Two 5 mm motor leads cross a robot's wrist joint as a rolling loop, and this part keeps them in their lane as the joint turns ±125°. Measured from the joint's axis and the wrist's flat side face, an 82 mm drum winds the leads at 38 mm radius, one on the other, between 16 and 27 mm out; the fork has M5 threads 124 mm behind the axis and 25 mm to each side, and on one of these screws a clip, 12 mm wide and 15 mm high, holds the leads' fixed end 38 mm off the centre line. The leads arrive from behind, 6 mm above the face, and must climb to the clip, while a cover leaves 37.8 mm of height and, between its screw bosses, 94 mm of width; 400 a year are needed.

A turn of 125° winds 38 × 2.18 = 83 mm of lead, so the loop rolls 41 mm each way. With its middle 175 mm behind the axis, it stays clear of the clip and needs a lane whose end is centred 218 mm back.

The lane is 11 mm high for the 10 mm stack. Its half width is 42.5 mm: 38 for the loop, 2.5 for half a lead, and 2 of play. Floor, roof and sides are 2 mm thick.

A window in the floor lets the leads climb in. The roof and one side wall are open at the clip, which is taller than the lane and reaches 45 mm off the centre line. Two feet, 16 mm high, stand on the screws' places, and an 84.5 mm opening clears the drum.

Floor, roof, feet and undercut lane would need a costly mould or several pieces. Printed from PA12 powder they are one piece, at 400 a year without tooling. As printed, their face is grainy and would wear the leads, so they are smoothed with solvent vapour, which reaches into the lane; the nylon is then kind to rubbing leads.

The part in FreeCAD (millimetres):

```python
"""Cable guide. A flat case for the rolling loop, with a ring round the drum; it keeps the leads off the cover, and z = 0 is the fork's face."""

import math
import FreeCAD as App
import Part
from FreeCAD import Vector

CLEAR = {3: 3.4, 4: 4.5, 5: 5.5, 6: 6.6, 8: 9, 10: 11, 12: 13.5}


def polar(r, angle, z=0.0):
    return Vector(r * math.cos(math.radians(angle)), r * math.sin(math.radians(angle)), z)


FORK_HALF = 72
FLEX_LEAD = 5  # both leads of motor 6 are of cable for continuous flexing
LOOP_R = 38
LANE_Y, LANE_R, LANE_END_X, LANE_WALL = (88, 99), 42.5, -218, 2  # in which they lie, one on the other
LANE_HATCH, LANE_WINDOW, LANE_FOOT = (-145, -10, -37, 50), (-131, -90, -16, 16), 12  # in the guide's roof and the side wall by the clip, and in its floor; its two feet
P_CLIP_X, P_CLIP = -124, (2 * FLEX_LEAD, 12, 0.8, 1.5, 13)  # grips the loop's fixed end: bundle, width, band, liner, and from bundle to screw


def round_corners(solid, radius):
    """Fillets the upright edges of a prism."""
    upright = [e for e in solid.Edges
               if len(e.Vertexes) == 2 and e.BoundBox.ZLength > 1
               and (e.Vertexes[0].Point - e.Vertexes[1].Point).Length > 1
               and abs(e.Vertexes[0].X - e.Vertexes[1].X) < 1e-6
               and abs(e.Vertexes[0].Y - e.Vertexes[1].Y) < 1e-6]
    return solid.makeFillet(radius, upright)


def rounded(x0, x1, y0, y1, radius, z, height):
    return round_corners(Part.makeBox(x1 - x0, y1 - y0, height, Vector(x0, y0, z)), radius)


def sector(inner, outer, start, end, radius, z, height):
    """A piece of a ring between two angles, with rounded corners."""
    arcs = [[polar(r, a, z) for a in (start, (start + end) / 2, end)] for r in (inner, outer)]
    outline = Part.Wire([
        Part.Arc(*arcs[1]).toShape(),
        Part.LineSegment(arcs[1][-1], arcs[0][-1]).toShape(),
        Part.Arc(*arcs[0][::-1]).toShape(),
        Part.LineSegment(arcs[0][0], arcs[1][0]).toShape(),
    ])
    return round_corners(Part.Face(outline).extrude(Vector(0, 0, height)), radius)


MIDDLE = [(0, 0)]


def holes(part, spots, d):
    """Plain holes right through the part."""
    return part.cut([Part.makeCylinder(d / 2, 1000, Vector(x, y, -500)) for x, y in spots])


LANE_SPOTS = [(P_CLIP_X, side * (LOOP_R - P_CLIP[4])) for side in (1, -1)]


def lane(z, height, grow=0.0):
    r = LANE_R + grow
    outline = Part.Wire([
        Part.Arc(Vector(0, -r, z), Vector(r, 0, z), Vector(0, r, z)).toShape(),
        Part.LineSegment(Vector(0, r, z), Vector(LANE_END_X, r, z)).toShape(),
        Part.Arc(Vector(LANE_END_X, r, z), Vector(LANE_END_X - r, 0, z), Vector(LANE_END_X, -r, z)).toShape(),
        Part.LineSegment(Vector(LANE_END_X, -r, z), Vector(0, -r, z)).toShape(),
    ])
    return Part.Face(outline).extrude(Vector(0, 0, height))


floor, roof = [y - FORK_HALF for y in LANE_Y]
guide = lane(floor - LANE_WALL, roof - floor + 2 * LANE_WALL, LANE_WALL)
guide = guide.cut(lane(floor, roof - floor))
guide = guide.cut(rounded(*LANE_HATCH, 3, floor, roof))
guide = guide.fuse(sector(LANE_R - 1, LANE_R + LANE_WALL, 95, 220, 0.5, floor, roof - floor + LANE_WALL)).removeSplitter()
guide = guide.cut(rounded(*LANE_WINDOW, 4, 0, floor))
guide = guide.fuse([Part.makeCylinder(LANE_FOOT / 2, floor, Vector(x, y, 0)) for x, y in LANE_SPOTS]).removeSplitter()
guide = holes(guide, MIDDLE, 2 * LANE_R - 0.5)
guide = holes(guide, LANE_SPOTS, CLEAR[5])

result = guide.removeSplitter()
Part.show(result)
```
